When a ball launcher's feed disc drops one tennis ball through a 76 mm hole in its deck, the next ball in the heap must not follow, so something has to hold it back and still give way if a ball jams. From the deck's top and the hole's centre, the ball in the disc's pocket reaches up to 69 mm, a stirrer sweeps past 89 mm up, and the hopper's rear wall is 95 mm behind at a height of 72 mm, leaning 4° back, with two M5 screws 18 mm apart, the lower one 88 mm up, and a 15 mm washer under each nut. About five balls, 3 N, may rest on it; it lives outdoors among damp felt and grit, and 2,000 a year are needed.

Between the pocketed ball at 69 mm and the stirrer at 89 mm there is room for a thin finger, and a round spring wire yields up, down and sideways alike. It lies 72 mm up, so its underside passes about 2 mm over the largest ball, and it reaches 135 mm from the wall, right across the hole.

With 3 mm wire, 3 N over the hole bends it about 1 mm and stresses it to 3 × 93 / 2.65 = 105 MPa. A jammed ball can push the tip 10 mm aside at about 470 MPa, well within hard-drawn 301, which also resists rust.

At the wall the wire turns up round an 8 mm radius, follows the 4° lean and doubles back in a narrow loop. Its legs leave 6 mm between them, so both M5 screws pass through the loop, and two screws stop it from swivelling. It is all one bent wire, with no weld and no drilled hole.

The model, in CadQuery:

```python
"""Separator. A spring wire over the drop hole holds the next ball back, and gives way to every side. Two screws clamp its eye to the hopper's rear wall.
The origin is the corner where the axes of finger and upright leg would meet, 72 mm above the deck's top, 93.5 mm behind the hole's centre and 3 mm beside it;
the finger runs forward along -y, and z is up. The constants count from the machine's own origin on the court, 409 mm below the deck's top."""

import math
import cadquery as cq

WALL = 3
SEAM_Z = 412
HOPPER_REAR_Y, HOPPER_DRAFT = 155, 4  # the outer face of the hopper's rear wall at height SEAM_Z, and its lean in degrees
TONGUE_Z, TONGUE_TIP, TONGUE_WIRE, TONGUE_LEG, TONGUE_BEND, TONGUE_EYE = 481, 20, 3, 34, 8, 4.5


def tan(degrees):
    return math.tan(math.radians(degrees))


def hopper_rear_y(z):
    return HOPPER_REAR_Y + (z - SEAM_Z) * tan(HOPPER_DRAFT)


X, Y = cq.Vector(1, 0, 0), cq.Vector(0, 1, 0)
LEAN = math.radians(HOPPER_DRAFT)
HOPPER_UP = cq.Vector(0, math.sin(LEAN), math.cos(LEAN))
TONGUE_L = hopper_rear_y(TONGUE_Z) - (WALL + TONGUE_WIRE / 2) / math.cos(LEAN) - TONGUE_TIP

setback = TONGUE_BEND * tan((90 - HOPPER_DRAFT) / 2)  # from the corner to either end of the bend
tip = Y * -TONGUE_L
bend_start, bend_end = Y * -setback, HOPPER_UP * setback
eye_start = HOPPER_UP * TONGUE_LEG
eye_end = eye_start + X * (2 * TONGUE_EYE)

path = cq.Wire.assembleEdges([
    cq.Edge.makeLine(tip, bend_start),
    cq.Edge.makeTangentArc(bend_start, Y, bend_end),
    cq.Edge.makeLine(bend_end, eye_start),
    cq.Edge.makeTangentArc(eye_start, HOPPER_UP, eye_end),
    cq.Edge.makeLine(eye_end, eye_end - HOPPER_UP * (TONGUE_LEG - TONGUE_BEND)),
])

tongue = cq.Workplane("XZ", origin=(0, -TONGUE_L, 0)).circle(TONGUE_WIRE / 2).sweep(path)

result = tongue
```
